A robot's two arms stand on a flat aluminium beam plate, 104 wide and 10 thick, 280 mm each side of its centre. Each can twist it with 30 N m about its long axis, and alone it is too soft. Stiffen it from below.

From the plate's centre and underside: it has 4.5 mm holes at y ±37, at x ±42 and every 52 mm on to ±250, and again at ±280. A thin plastic cover closes the beam underneath. Its inside lies 17.5 mm below the plate, and it wants M4 fixings at x ±120 and ±296, y ±37. Screw heads, 8.5 wide and 5 high, hang under the plate at x ±14, y -18 and -46. One per robot, 100 robots a year.

Twist is resisted by a closed section, so I turn the plate into a box with a channel rather than adding ribs. Between mid-walls the box is 74 by 21 mm. With a 10 mm top, a 3 mm floor and 8 mm sides, 4A² / Σ(s/t) gives about 260,000 mm⁴. The plate alone has 104 x 10³ / 3 = 35,000, so the gain is about seven times.

The sides are 8 mm because they take M4 threads from above and below; the floor only carries shear and can be thin. At 82 mm wide the channel passes the screw heads at y -46 by 0.75 mm, and the inner pair hangs inside it. It is 610 mm long, which reaches 9 mm past the cover's last fixings.

The section is the same all along, so it is extruded in 6063, sawn, drilled and tapped. Milling it from bar would cut away two thirds of the metal. The threads from above are 12.5 mm deep, and those from below stand at other places along the wall.

CAD program (CadQuery, mm):

```python
"""Beam keel. x and y start at the plate's centre; the plate's underside is at z = 733."""

import cadquery as cq

SIDES = (1, -1)
PITCH = {2: 0.4, 3: 0.5, 4: 0.7, 5: 0.8, 6: 1, 8: 1.25}
LARGE_L = 61
OUTPUT_PROUD = 1
ARM_X, ARM_Z = 280, 800
BASE_FLOOR = 4
BASE_SUNK = 7
BASE_Z = OUTPUT_PROUD - LARGE_L - BASE_FLOOR
WALL = 2.5
TRAY_LOW = 713
BEAM_PLATE_TOP = ARM_Z + BASE_Z + BASE_SUNK
BEAM_PLATE_T = 10
BEAM_PLATE_LOW = BEAM_PLATE_TOP - BEAM_PLATE_T
KEEL_HALF, KEEL_W, KEEL_WALL, KEEL_FLOOR, KEEL_LOW = 305, 82, 8, 3, TRAY_LOW + WALL
KEEL_Y = (KEEL_W - KEEL_WALL) / 2
KEEL_SCREWS = [(a * (42 + 52 * k), b * KEEL_Y) for a in SIDES for b in SIDES for k in range(5)]
KEEL_END_SCREWS = [(0, s * KEEL_Y) for s in SIDES]  # from each arm's axis
TRAY_SCREWS = [(a * x, b * KEEL_Y) for a in SIDES for b in SIDES for x in (120, 296)]


def tapped(z, spots, out, m, depth):
    """Blind threads, with the core hole two pitches deeper."""
    face = cq.Workplane("XY", origin=(0, 0, z)).pushPoints(spots)
    threads = face.circle(m / 2).extrude(-out * depth)
    cores = (
        cq.Workplane("XY", origin=(0, 0, z))
        .pushPoints(spots)
        .circle((m - PITCH[m]) / 2)
        .extrude(-out * (depth + 2 * PITCH[m]))
    )
    return threads.union(cores)


def at_both_arms(spots):
    return [(s * ARM_X + x, y) for s in SIDES for x, y in spots]


trough = (
    cq.Workplane("XY", origin=(0, 0, KEEL_LOW + KEEL_FLOOR))
    .box(
        2 * KEEL_HALF,
        KEEL_W - 2 * KEEL_WALL,
        BEAM_PLATE_LOW - KEEL_LOW - KEEL_FLOOR,
        centered=(True, True, False),
    )
    .edges("|X and <Z")
    .fillet(2)
)

keel = (
    cq.Workplane("XY", origin=(0, 0, KEEL_LOW))
    .box(2 * KEEL_HALF, KEEL_W, BEAM_PLATE_LOW - KEEL_LOW, centered=(True, True, False))
    .cut(trough)
    .cut(tapped(BEAM_PLATE_LOW, KEEL_SCREWS + at_both_arms(KEEL_END_SCREWS), 1, 4, 12.5))
    .cut(tapped(KEEL_LOW, TRAY_SCREWS, -1, 4, 9))
)

result = keel
```
